We need the tyre for the free-running wheels of a pool-floor cleaner. The PP rim is 36 mm wide. Measured from its inner face, its radius is 58.3 mm at both faces and 58.5 mm at 16 and 20 mm, with a raised bead of radius 59.3 mm from 17 to 19 mm. The axle sits 64 mm above the floor, so that is the rolling radius at mid-width. The tyre may not be wider than the rim.

Floors are tile, liner or painted concrete, under chlorinated water, and must not be marked. The worst load is 38 N a wheel, when the cleaner is set down full of water. The tyre must not creep round or off the rim. We need 200,000 a year.

A separate tyre would have to be stretched on and could walk off under side load. At 200,000 a year I mould TPE straight over the PP rim, in a grade that bonds to it; the rim's 0.8 mm bead keys it sideways.

The tread is crowned, from 64 mm radius in the middle to 62.4 mm at the edges, so the wheel turns easily on a flat floor. Two rows of 52 grooves make blocks up to 5.7 mm long, which bend over grit and tile joints. The rows are staggered by half a pitch, so one row always has a block down where the other has a groove.

Each groove is 2 mm wide and 2 mm deep near the middle and widens toward its face, so both mould halves pull straight off. A 3 mm band between the rows stays whole. At least 3 mm of rubber is left under every groove.

The model, in CadQuery:

```python
"""Tread. Moulded over the rim and keyed by its bead: two staggered rows of blocks."""

import math
import cadquery as cq

WHEEL_R = 64
TREAD_W = 36
RIM_R = 58.5
TREAD_BLOCKS = 52
BEAD_Z = TREAD_W / 2


def tan(degrees):
    return math.tan(math.radians(degrees))


def pad(x, y, length, width, root, tip, draft):
    """A block along z that narrows from its root to its tip; its sizes hold at the tip."""
    height = abs(tip - root)
    grow = height * tan(draft)
    return (
        cq.Workplane(cq.Plane((x, y, root), (1, 0, 0), (0, 0, tip - root)))
        .rect(length + 2 * grow, width + 2 * grow)
        .workplane(offset=height)
        .rect(length, width)
        .loft(ruled=True)
    )


RIM_PROFILE = [(RIM_R - 0.2, 0), (RIM_R, BEAD_Z - 2), (RIM_R + 0.8, BEAD_Z - 1), (RIM_R + 0.8, BEAD_Z + 1), (RIM_R, BEAD_Z + 2), (RIM_R - 0.2, TREAD_W)]

part = (
    cq.Workplane("XZ")
    .moveTo(WHEEL_R - 1.6, 0)
    .threePointArc((WHEEL_R, BEAD_Z), (WHEEL_R - 1.6, TREAD_W))
    .polyline(RIM_PROFILE[::-1], includeCurrent=True)
    .close()
    .revolve(360, (0, 0, 0), (0, 1, 0))
)

for root, tip, start in ((-1, BEAD_Z - 1.5, 0), (TREAD_W + 1, BEAD_Z + 1.5, 180 / TREAD_BLOCKS)):
    groove = pad(WHEEL_R + 0.2, 0, 4.4, 2, root, tip, draft=1.5).val()
    grooves = [
        groove.rotate(cq.Vector(0, 0, 0), cq.Vector(0, 0, 1), start + 360 / TREAD_BLOCKS * k)
        for k in range(TREAD_BLOCKS)
    ]
    part = part.cut(cq.Workplane(obj=cq.Compound.makeCompound(grooves)))

result = part
```
